In a robot tool slide, the steel carriage of a ball guide is screwed down into a channel in an anodised aluminium block. Something between them has to spread the load and set the guide's height.

- The gap between channel floor and carriage is 1.5 mm, everywhere.
- The channel is 49 mm wide and open at both ends. The carriage is 48 mm wide and is pushed against one flank, which nothing may keep it from reaching.
- Its steel body, the part that bears, is 68 mm long; plastic end caps follow.
- Four M6 screws pass through on 35 x 35 mm, about the middle of the body.
- Pitching moments of up to 260 N m come down through the carriage.
- Dry, dusty workshop; 300 a year.

A flat piece of even thickness is best bought as thickness. Hardened spring-steel strip of 1.5 mm comes flat and close to size, doesn't take dents from the carriage's edges, and needs no grinding. A laser cuts the outline and holes, which suits 300 a year without a die. Tumbling takes off the burr, which would otherwise lift the carriage, and the pad is blackened.

The length of 68 mm supports the whole steel body and leaves the plastic caps free. The width is 47 mm, 1 less than the carriage, so the carriage can reach the channel's flank before the pad does. Four 6.6 mm holes on 35 x 35 mm give the M6 screws clearance, and their clamping holds the pad in place. The corners are rounded to 3 mm.

CAD program (OpenSCAD, mm):

```openscad
// Carriage pad.

$fn = 96;

m6_clear = 6.6;
corner = 3; // radius of the upright corners
carriage_length = 68;
carriage_width = 48;
carriage_pitch = 35;
pad_width = carriage_width - 1;
pad_thick = 1.5;
sides = [-1, 1];
carriage_screws = [for (j = sides, i = sides) [i * carriage_pitch / 2, j * carriage_pitch / 2]];

// A hard seat for the carriage on the aluminium; its thickness sets the slide's height
module pad() {
    linear_extrude(pad_thick)
        difference() {
            offset(r = corner)
                square([carriage_length - 2 * corner, pad_width - 2 * corner], center = true);
            for (p = carriage_screws)
                translate(p)
                    circle(d = m6_clear);
        }
}

pad();
```
